A lifting deck is kept upright by posts sliding in tubular housings. This piece fixes one housing to its pad on the frame.

Measure from the post's axis and from the pad's top. The housing is 64 in outside diameter, with its shoulder level with the pad; a 60 mm spigot below centres it there. The pad has M8 threads at ±32 by ±32. Its nearest edge is 53 from the axis, a cylinder's foot begins 52 away on the other side, and a beam stands 54 away. A switch in the housing leaves 18 mm of height.

The worst stop with the deck raised pushes the post sideways with 1.2 kN, 380 above the pad. The housing's bore must end up square to the pad. Number needed: 800 a year.

The side push makes 1.2 kN × 380 mm = 456 Nm at the pad. Across the 64 mm screw pitch, two M8 screws share it at 3.6 kN each, which they hold easily.

The flange is an 88 mm square of S355, laser-cut, with a 64.4 hole that slips over the housing for welding. It stays 8 clear of the cylinder's foot. Screw heads of 13 mm leave about 6.7 to the housing's wall, room for the weld between them.

Welding tilts a flange, so the face is cut afterwards, true to the housing's bore, and the four 9 mm holes are drilled in that set-up. Facing leaves it 11 thick. The housing then stands square once it is screwed down, with no shims. Corners are rounded by 8.

CAD program (OpenSCAD, mm):

```openscad
// Guide flange.

$fn = 96;

CLEAR_HOLE_8 = 9;
WELD_GAP = 0.4;
GUIDE_D = 64;
GUIDE_FLANGE = 88;
GUIDE_FLANGE_T = 11;
GUIDE_HOLES = [for (x = [-32, 32], y = [-32, 32]) [x, y]];
CORNER_R = 8;

module holes(d, at) {
    for (p = at)
        translate(p)
            circle(d = d);
}

module guide_flange() {
    linear_extrude(GUIDE_FLANGE_T)
        difference() {
            offset(r = CORNER_R)
                square(GUIDE_FLANGE - 2 * CORNER_R, center = true);
            holes(GUIDE_D + WELD_GAP, [[0, 0]], $fn = 192);
            holes(CLEAR_HOLE_8, GUIDE_HOLES);
        }
}

guide_flange();
```
